- Joins nine coils as a three-phase star, three in parallel a phase, and brings the phases out to three wires.
- Datum: motor axis and the ring's front face, z rearwards; seen from behind, x right, y up.
- It rests on the coil bobbins. Eighteen 0.5 mm pins come through at radius 11.65, in nine pairs 40 degrees apart, the first pair at the top; the pins of a pair are 2.2 mm apart.
- Housing: 25.5 mm bore, with an opening in its top 7 mm wide, centred on x -2.5.
- Rotor: 14.5 mm diameter, turning inside.
- Wires of 0.5 mm² are soldered above the housing's top at y 14, under a cap whose ceiling is at y 19.5. A 1.2 mm earth wire must also pass there.
- Current: 2.4 A continuous, 7.2 A peak a phase, 24 V.
- Potted in resin afterwards. 20,000 a year.

Eighteen joints in a ring, with four nets that cross each other, would be slow and error-prone in loose wire. A 0.8 mm glass-epoxy circuit board does it in one piece: four layers of heavy copper, one for each phase and one for the star point.

The ring is 25.2 mm outside and 16 mm inside, which clears the housing and leaves 0.75 mm round the rotor. The pin holes are 0.75 mm, so nine separately placed pairs still find their way in, with 0.57 mm of board left outside them.

A tongue 5.8 mm wide carries the phases up through the housing to y 18.15, so no extra terminal block is needed. Three 1.15 mm holes at y 16.9 take the tinned strands. Their 1.7 mm pitch leaves 0.55 mm between holes. Above the tongue, 1.35 mm remains under the cap for the earth wire.

The model, in CadQuery:

```python
"""Wiring ring."""

import math
import cadquery as cq

SIDE = 28
HALF = SIDE / 2
TEETH = 9
TOOTH_ANGLES = [math.radians(90 + k * 360 / TEETH) for k in range(TEETH)]
PIN_AT = [(11.6, -1.1), (11.6, 1.1)]
RING_T = 0.8
RING_OD, RING_ID = 25.2, 16
RING_HOLE = 0.75
TAB_W, TAB_TOP, TAB_R = 5.8, 18.15, 0.8
TAB_PAD_Y, TAB_PITCH, TAB_HOLE = 16.9, 1.7, 1.15  # takes the tinned strands of 0.5 mm2
POWER_OFFSET = 2.5  # towards -x, to the middle of the housing's opening
COIL_PADS = [
    [(x * math.cos(a) - y * math.sin(a), x * math.sin(a) + y * math.cos(a)) for x, y in PIN_AT]
    for a in TOOTH_ANGLES
]
PHASE_PADS = {name: (-POWER_OFFSET + (1 - k) * TAB_PITCH, TAB_PAD_Y) for k, name in enumerate("UVW")}


def ring_blank():
    tab = (
        cq.Workplane("XY")
        .center(-POWER_OFFSET, TAB_TOP / 2)
        .rect(TAB_W, TAB_TOP)
        .extrude(RING_T)
        .edges("|Z")
        .fillet(TAB_R)
    )
    return (
        cq.Workplane("XY")
        .circle(RING_OD / 2)
        .extrude(RING_T)
        .union(tab)
        .edges("|Z")
        .edges(cq.selectors.BoxSelector((-HALF, RING_ID / 2, -1), (HALF, HALF, RING_T + 1)))
        .fillet(0.5)
        .cut(cq.Workplane("XY").circle(RING_ID / 2).extrude(RING_T))
    )


def make_wiring_ring():
    """Joins the coils, three in parallel a phase, in a star; its tongue stands up into the power cap."""
    return (
        ring_blank()
        .faces(">Z")
        .workplane(origin=(0, 0, 0))
        .pushPoints([pad for pair in COIL_PADS for pad in pair])
        .hole(RING_HOLE)
        .faces(">Z")
        .workplane(origin=(0, 0, 0))
        .pushPoints(list(PHASE_PADS.values()))
        .hole(TAB_HOLE)
    )


result = make_wiring_ring()
```
